Here is the outer arm of a scissor lift; each machine has two, so 300 a year. It pivots at both ends and in the middle, and swings from 3.7° to 47°.

- Pivots: 347.7 mm between the end axes, the third midway. Each takes a pressed bush, 10 mm outside, 4.5 mm long under a 1 mm flange.
- Sideways room: 8.8 mm between the inner arm and the rail, bush flange and a 1.6 mm washer included.
- Folded, the arm comes down on a round stop of 12.45 mm radius, whose centre is 22.5 mm straight below the upper end's pivot.
- A cable clip needs an M3 thread on the centreline, 136 mm from the middle toward the upper end.

Worst load, when the machine is snatched up by its top: 2.4 kN along the arm from its lower end to the middle, and at most 160 N across it at the upper end. Wet, with grit.

A straight bar is enough, as all three pivots lie on one line. I cut it by laser from 5 mm 6061-T6 plate and ream the three 10 mm holes for the bushes. Plate of 5 mm gives the bushes their 4.5 mm of seat, and with flange and washer fills 7.6 of the 8.8 mm.

The stop sets the width. At 3.7° its centre is 22.45 mm from the arm's centreline, so an edge 10 mm out just rests on it. The bar is therefore 20 mm wide, with ends rounded about the pivots.

The middle hole is the weakest section. The 160 N bends it with 160 x 174 = 27,800 N mm on 292 mm³, which is 95 MPa. The 2.4 kN adds 2,400 / 50 = 48 MPa. Together that is about 143 MPa, roughly half the yield strength.

The clip's hole is tapped M3 on the centreline, where bending stress is lowest.

The model, in CadQuery:

```python
"""Outer link."""

from math import hypot
import cadquery as cq

REAR_X = -187
FRONT_X = 160
LOW_Z = 118
HIGH_Z = 140.5
LINK_L, LINK_W, LINK_T = hypot(FRONT_X - REAR_X, HIGH_Z - LOW_Z), 20, 5
BUSH = (8, 10, 5.5, 15, 1)
OUTER_CLIP = -136
hole = BUSH[1]
clip = OUTER_CLIP

bar = (
    cq.Workplane("XY")
    .slot2D(LINK_L + LINK_W, LINK_W)
    .pushPoints([(-LINK_L / 2, 0), (0, 0), (LINK_L / 2, 0)])
    .circle(hole / 2)
    .pushPoints([(clip, 0)])
    .circle(3 / 2)  # M3, for the cable clip
    .extrude(LINK_T)
)

result = bar
```
